At each end of a permanent-magnet rotor there has to be somewhere to add small weights when the rotor is balanced. The same part closes off the magnets' ends and carries the edge of the banding wound over them.

Requirements:
- Sits on a steel shaft seat of 26.02 mm and stays tight up to about 90 °C.
- The ten magnets' crowns, and so the inside of the banding, are 44.4 mm across.
- 3 mm of axial room at each end, beside magnets of alternating polarity.
- Correction possible close to any angle, in steps of a few gram-millimetres.
- Runs at up to 4500 r/min.
- Two per motor, 40,000 a year.

A steel ring here would bridge north and south poles and short part of their flux. Brass C260 doesn't, and it stamps cleanly from 3 mm strip. The bore is then turned, because a punched edge is too rough for a press fit.

Brass grows more than steel. Over 70 K the fit loses about 26 x 7.5e-6 x 70 = 0.014 mm. The bore is 25.98 mm, so the grip starts at 0.04 mm and 0.026 mm remains hot.

The outside is 44.4 mm, level with the magnets' crowns, so the banding runs on without a step. Ten 3 mm holes on a 35.2 mm circle take the weights, one every 36°. A steel plug filling one weighs 0.17 g and corrects 0.17 x 17.6 = 3.0 g mm. The circle leaves 3.1 mm of brass both inside and outside the holes.

CAD program (build123d, mm):

```python
"""Balance ring."""

from build123d import *

POLES = 10
CORE_D = 38.4
CORE_BORE = 26
RING_BORE = CORE_BORE - 0.02  # brass grows more than the shaft
MAGNET_CROWN = 3
ROTOR_D = CORE_D + 2 * MAGNET_CROWN
RING_T, RING_HOLE, RING_HOLE_CIRCLE = 3, 3, 35.2  # holes take the balance weights
UP = (Align.CENTER, Align.CENTER, Align.MIN)


def tube(outside, bore, long):
    with BuildPart() as part:
        Cylinder(outside / 2, long, align=UP)
        Hole(bore / 2)
    return part.part


with BuildPart() as ring:
    add(tube(ROTOR_D, RING_BORE, RING_T))
    with PolarLocations(RING_HOLE_CIRCLE / 2, POLES):
        Hole(RING_HOLE / 2)

result = ring.part
```
